An electrical cabinet of 1.9 mm sheet steel has a front opening 456 mm wide and 738 mm high, with 8 mm corner radii. A removable panel of the same sheet, about 5 kg, lies flush in it. Design the part behind the opening that the panel rests against, hangs on and is screwed to.

Measured from the middle of the opening's lower edge, the panel's four M4 × 8 screws sit 214 mm to each side, at heights of 14 and 724 mm. Its two 8 mm pins, which carry it while the screws are out, sit 150 mm to each side at 724 mm. A clear opening of at least 380 × 650 mm must remain for working inside. The hall is dry and dusty. Yearly need: 100.

The cabinet sheet is too thin to hold a screw that is undone at every service: 1.9 mm gives an M4 thread under three turns. A flat frame of 4.76 mm gives almost seven, and the screw's 6.1 mm beyond the panel fills it.

The frame laps 14 mm behind the cabinet sheet all round, which is room for spot welds, and reaches 26 mm into the opening as a ledge. That leaves 404 × 686 mm clear. The panel's screws and pins lie 14 mm in from the edge of the opening, so 12 mm of ledge remains inside their centres.

The two pin holes are 8.4 mm, so the 8 mm pins slip in easily and hold the panel's weight while the screws are fitted. The ledge also closes the gap round the panel to direct dust. All of it is one flat laser cut, with four tapped holes. It is cut from hot-rolled S235, because cold-rolled DC01 is normally rolled only up to 3 mm. S235 also welds well to the cabinet; it is ordered pickled, since mill scale would spoil the spot welds.

The part in FreeCAD (millimetres):

```python
"""Front frame, of pickled hot-rolled S235. x = 0 is the middle of the opening and y runs up, with the opening's lower edge at y = 249; the face at z = 4.76 lies against the cabinet sheet."""

import FreeCAD as App
import Part
from FreeCAD import Vector


class FRONT_DOOR:
    half = 228
    low = 249
    high = 987


class DOOR_PIN:  # a panel hangs on two pins while its screws are out
    hole = 8.4
    front_y = 150


class DOOR:
    corner = 8
    frame_t = 4.76
    lap = 14
    ledge = 26
    screw_in = 14
    m = 4


def front_opening(grow):
    f = FRONT_DOOR
    opening = Part.makeBox(2 * (f.half + grow), f.high - f.low + 2 * grow, DOOR.frame_t,
                           Vector(-f.half - grow, f.low - grow, 0))
    corners = [e for e in opening.Edges if abs(e.CenterOfMass.z - DOOR.frame_t / 2) < 1e-6]
    return opening.makeFillet(max(DOOR.corner + grow, 6), corners)


FRONT_SCREWS = [(side * (FRONT_DOOR.half - DOOR.screw_in), z) for side in (1, -1) for z in (FRONT_DOOR.low + DOOR.screw_in, FRONT_DOOR.high - DOOR.screw_in)]
FRONT_PINS = [(side * DOOR_PIN.front_y, FRONT_DOOR.high - DOOR.screw_in) for side in (1, -1)]


def door_frame(opening, screws, pins):
    """A ledge that is spot welded behind an opening"""
    part = opening(DOOR.lap).cut(opening(-DOOR.ledge))
    for x, y in screws:
        part = part.cut(Part.makeCylinder(DOOR.m / 2, DOOR.frame_t, Vector(x, y, 0)))
    for x, y in pins:
        part = part.cut(Part.makeCylinder(DOOR_PIN.hole / 2, DOOR.frame_t, Vector(x, y, 0)))
    return part


def make_front_frame():
    return door_frame(front_opening, FRONT_SCREWS, FRONT_PINS)


result = make_front_frame()
Part.show(result)
```
